To stop a pane from turning, a sprung plunger drops into one of eight 16.5 mm holes in an index plate. Take the guide's seating face as datum: the plate lies 20 to 30 mm below, and the guide has a 16 mm bore from 18 mm below to 24 mm above, then a 10.2 mm hole up to its top at 28 mm. A spring with a 12.6 mm bore fills the 24 mm above the datum, and a T-handle with an M8 insert, 16 mm deep, rests on the guide's top. Sideways load is 5.4 kN at the plate, the stroke is 12 mm, and dirt is usual; 150 a year are wanted.

The nose works as a short cantilever. 5.4 kN acts about 7.5 mm from the guide's support, which is 41 N m, or 103 MPa on 15.92 mm. 42CrMo4 takes that with a wide margin and resists dents from a plate that swings into it.

The piece is turned from both ends. The nose reaches the plate's far face, and a 45-degree taper of 1.5 mm helps it find the hole. At the datum it steps down to 12 mm, which makes the spring's seat and centres the coils. This step ends 12 mm higher and meets the guide's roof after 12 mm of draw. The tip is then flush with the guide and 2 mm clear of the plate. Above it runs a 10 mm stem, then an M8 thread with a relief, so that the handle screws down hard on the shoulder at 28 mm.

The part in CadQuery (millimetres):

```python
"""Lock plunger. The handle is screwed down on the stem's shoulder."""

import cadquery as cq

LEAD = 1  # lead-in on bores and shaft ends
M8_RELIEF_D = 6.2
M8_RELIEF = 2
RUN = 0.08
LOCK_D = 16
LOCK_NOSE, LOCK_ROOM, LOCK_H, LOCK_STROKE = 18, 24, 28, 12
LOCK_STEP_D = 12
LOCK_STEM = 10
KNOB_THREAD = 8
KNOB_H = 12


def half_section(*points):
    """Half the section of a round piece, as (diameter, height)."""
    return cq.Workplane("XZ").polyline([(d / 2, z) for d, z in points]).close()


def plunger_foot(travel):
    """From the tip to the stem; the step below the stem ends the travel."""
    nose, tip, step = LOCK_D - RUN, -LOCK_NOSE - LOCK_STROKE, LOCK_ROOM - travel
    return (0, tip), (nose - 3, tip), (nose, tip + 1.5), (nose, 0), (LOCK_STEP_D, 0), (LOCK_STEP_D, step), (LOCK_STEM, step)


top = LOCK_H + KNOB_H
plunger = half_section(
    *plunger_foot(LOCK_STROKE),
    (LOCK_STEM, LOCK_H),
    (M8_RELIEF_D, LOCK_H),
    (M8_RELIEF_D, LOCK_H + M8_RELIEF),
    (KNOB_THREAD, LOCK_H + M8_RELIEF),
    (KNOB_THREAD, top - LEAD),
    (KNOB_THREAD - 2 * LEAD, top),
    (0, top),
).revolve(360, (0, 0), (0, 1))

result = plunger
```
